Crews plug a camera head into this socket by hand, in the dirt, on a sewer crawler that works 8 m under water; two a crawler, 400 a year. From the mounting face outward, the plug has a 25 mm collar 5.5 high, with a notch for a 2 mm pin at radius 11.6, and an M28 × 1 nut that bears on the collar and has 4.5 of thread; inward it has an 18 mm sealed nose, 7 long. The host offers a 34 mm bore at least 11 deep that opens into a room for the leads, a face O-ring 39 across and six M3 threads on 48, and on the lift's carrier the flange must go into a recess 55.2 across and 2.5 deep; a ten-way insert, 14 × 3 with a 12 mm tail and a key 2.6 wide that reaches 8 from the centre, must face the plug 7 behind the mounting face. A knock on the head can reach 300 N, 165 mm out.

A plug turned the wrong way must be impossible to lock. The pin is 10 mm long and sits 4.7 deep, so it stands 5.3 out. The collar is 10 mm high, and a seated nut catches 4.5 mm of its thread. A plug that rides on the pin stands 5.3 out, and its nut never reaches the thread. A shallow dot on the flange shows the right position.

I turn it from stainless 303, which stands up to wet threads that are used daily. The collar's thread, the 18 mm bore and the insert's seat come from one chucking, so nose and contacts share an axis. The insert rests on a shoulder that takes the push of plugging in.

The 55 mm flange is 3 thick and covers the O-ring. A knock puts 300 × 0.165 = 50 N m on it, so the worst M3 screw takes about 4 × 50 / (6 × 0.048) = 690 N.

The part in FreeCAD (millimetres):

```python
"""Socket."""

import FreeCAD as App
import Part
from FreeCAD import Vector
from math import cos, radians, sin

PITCH = {2: 0.4, 2.5: 0.45, 3: 0.5, 4: 0.7, 5: 0.8, 6: 1, 8: 1.25, 10: 1.5, 12: 1.5, 16: 1.5, 18: 1, 28: 1, 30: 1.5, 33: 0.5}  # ISO metric
CLEAR = {2: 2.4, 2.5: 2.9, 3: 3.4, 4: 4.5, 5: 5.5}
SPOT_FACE = {2.5: 4.9, 3: 6.2, 4: 7.6, 5: 9.2}
SOCKET_D, SOCKET_T, SOCKET_PCD, SOCKET_COLLAR_D, SOCKET_H = 55, 3, 48, 35, 10
SOCKET_THREAD = 28
SOCKET_BORE = 18
SOCKET_PILOT = 34
SOCKET_BACK_D = 27
SOCKET_BACK = 11
PLUG_NOSE = 7
SOCKET_THREAD_END = 4
CLOCK_R = 11.6
CLOCK_PIN = 2
CLOCK_SEAT = 4.7
MARK_D = 2.5
MARK_DEPTH = 0.5
SOCKET_MARK = 21.5
SOCKET_INSERT = (14, 3)
INSERT_TAIL = 12
INSERT_KEY = (2.6, 8, 2)


def polar(r, angle):
    return r * cos(radians(angle)), r * sin(radians(angle))


def ring(pcd, count, z=0):
    return [Vector(*polar(pcd / 2, 360 * k / count), z) for k in range(count)]


SOCKET_SCREWS = ring(SOCKET_PCD, 6, SOCKET_T)


def drill(shape, places, d, depth):
    return shape.cut([Part.makeCylinder(d / 2, depth, p, Vector(0, 0, -1)) for p in places])


def counterbore(shape, places, m, seat, through):
    shape = drill(shape, places, SPOT_FACE[m], seat)
    return drill(shape, places, CLEAR[m], through)


def turn(*profile):
    """Revolves a profile of (diameter, z) about z."""
    points = [Vector(d / 2, 0, z) for d, z in profile]
    face = Part.Face(Part.makePolygon(points + points[:1]))
    return face.revolve(Vector(0, 0, 0), Vector(0, 0, 1), 360)


def insert_key(z):
    width, reach, depth = INSERT_KEY
    r = width / 2
    a, b = Vector(r, r, z), Vector(r, reach - r, z)
    c, d = Vector(-r, reach - r, z), Vector(-r, r, z)
    slot = Part.Wire([
        Part.LineSegment(a, b).toShape(),
        Part.Arc(b, Vector(0, reach, z), c).toShape(),
        Part.LineSegment(c, d).toShape(),
        Part.Arc(d, Vector(0, 0, z), a).toShape(),
    ])
    return Part.Face(slot).extrude(Vector(0, 0, -depth))


minor, (insert_d, depth) = SOCKET_THREAD - PITCH[SOCKET_THREAD], SOCKET_INSERT
floor, shoulder = -PLUG_NOSE - 0.5, -PLUG_NOSE - depth
socket = turn(
    (INSERT_TAIL, -SOCKET_BACK), (SOCKET_BACK_D, -SOCKET_BACK), (SOCKET_BACK_D, -2.5), (SOCKET_PILOT - 0.9, -2.5), (SOCKET_PILOT - 0.1, -2.1), (SOCKET_PILOT - 0.1, 0), (SOCKET_D, 0), (SOCKET_D, SOCKET_T - 0.5),
    (SOCKET_D - 1, SOCKET_T), (SOCKET_COLLAR_D, SOCKET_T), (SOCKET_COLLAR_D, SOCKET_H - 1), (SOCKET_COLLAR_D - 2, SOCKET_H), (SOCKET_THREAD, SOCKET_H), (SOCKET_THREAD, SOCKET_THREAD_END), (minor, SOCKET_THREAD_END),
    (minor, 0), (SOCKET_BORE + 0.8, 0), (SOCKET_BORE, -1), (SOCKET_BORE, floor), (insert_d, floor), (insert_d, shoulder), (INSERT_TAIL, shoulder))
socket = counterbore(socket, SOCKET_SCREWS, 3, 1.2, SOCKET_T)
socket = drill(socket, [Vector(0, CLOCK_R, 0)], CLOCK_PIN, CLOCK_SEAT)
socket = drill(socket, [Vector(0, SOCKET_MARK, SOCKET_T)], MARK_D, MARK_DEPTH)  # clocking mark
socket = socket.cut(insert_key(-PLUG_NOSE))

result = socket
Part.show(result)
```
